- Post at the front edge of a partition between two columns of drawers. It guides the drawer fronts sideways and fills the gap between them.
- Datums: its front face, the case's lower edge, and the partition's middle plane. It is 702 mm high.
- Drawers 366.5 mm wide pass on both sides, their centres 390 mm apart.
- Partition: a tongue 6 mm thick and 8 mm long, starting 40 mm behind the front face.
- Upper rail: 25 x 25 mm, runs unbroken across the front at the top, flush with the face.
- Lower rail: 25 mm high from the lower edge, notched for the post to a depth 8 mm behind the face.
- Runners: 18 mm high with round noses, ending 25 mm behind the face, at heights of 91, 221, 351, 481 and 611 mm on both sides. Their backs are 7 mm from the middle plane.
- One runner may press down with 620 N near its nose.
- 900 a year.

Neighbouring drawers leave 23.5 mm between them. A post 22 mm thick gives each 0.75 mm of running gap, close enough to guide the front. Beech wears well there, with the grain upright.

The post is 40 mm deep, so the runners reach 15 mm into it. Their pockets are 4 mm deep on each side and follow the round noses. A load of 620 N on a projected 4 x 15 mm is about 10 MPa, taken along the grain.

A groove in the rear, 6.2 mm wide and 8.5 mm deep, takes the partition's tongue. Between groove and pockets 3.9 mm of wood remains, so neither can go much deeper.

At the top a 25 x 25 mm notch lets the upper rail pass in front. At the foot only an 8 mm lap is left, which covers the lower rail in its notch. The post is sawn, routed from both sides, rear and front, and varnished.

CAD program (OpenSCAD, mm):

```openscad
// Middle upright. The face is at x = 0. It passes behind the top rail and laps over the lower one.

$fn = 96;

DEPTH = 430;
ROWS = 5;
ROW_PITCH = 130;
ROW_GAP = 2;
UPRIGHT_W = 40;
WALL_T = 18;  // ends and partitions
PROUD = 2;  // how far the front uprights stand proud of them inside
RAIL_H = 25;
RAIL_W = 25;
FIT = 0.2;  // play across a glued joint
GLUE_ROOM = 0.5;  // behind a tongue or tenon
TONGUE_T = 6;
TONGUE_L = 8;
LAP_T = 8;
RUNNER_L = 380;
RUNNER_H = 18;
RUNNER_HOUSING = 2;
FACE_X = DEPTH / 2;
CASE_H = ROWS * ROW_PITCH + ROW_GAP + 2 * RAIL_H;
MIDDLE_T = WALL_T + 2 * PROUD;
ROW_Z = [for (k = [0 : ROWS - 1]) CASE_H / 2 + (k - (ROWS - 1) / 2) * ROW_PITCH];
eps = 0.01;

module slot(length, d) {
    hull()
        for (x = [-1, 1] * (length - d) / 2)
            translate([x, 0]) circle(d = d);
}

// What the housings of five runners take out of the +y face of a wall and its uprights.
module runner_seats() {
    for (z = ROW_Z)
        translate([-FACE_X, MIDDLE_T / 2 + eps, z])
            rotate([90, 0, 0])
                linear_extrude(PROUD + RUNNER_HOUSING + eps)
                    slot(RUNNER_L + FIT, RUNNER_H + FIT);
}

module upright() {
    rotate([90, 0, 0])
        linear_extrude(MIDDLE_T, center = true)
            polygon([
                [0, 0],
                [0, CASE_H - RAIL_H],
                [-RAIL_W, CASE_H - RAIL_H],
                [-RAIL_W, CASE_H],
                [-UPRIGHT_W, CASE_H],
                [-UPRIGHT_W, RAIL_H],
                [-LAP_T, RAIL_H],
                [-LAP_T, 0],
            ]);
}

// groove for the partition
module groove() {
    translate([-UPRIGHT_W - eps, -(TONGUE_T + FIT) / 2, 0])
        cube([TONGUE_L + GLUE_ROOM + eps, TONGUE_T + FIT, CASE_H + eps]);
}

difference() {
    upright();
    groove();
    runner_seats();
    mirror([0, 1, 0]) runner_seats();
}
```
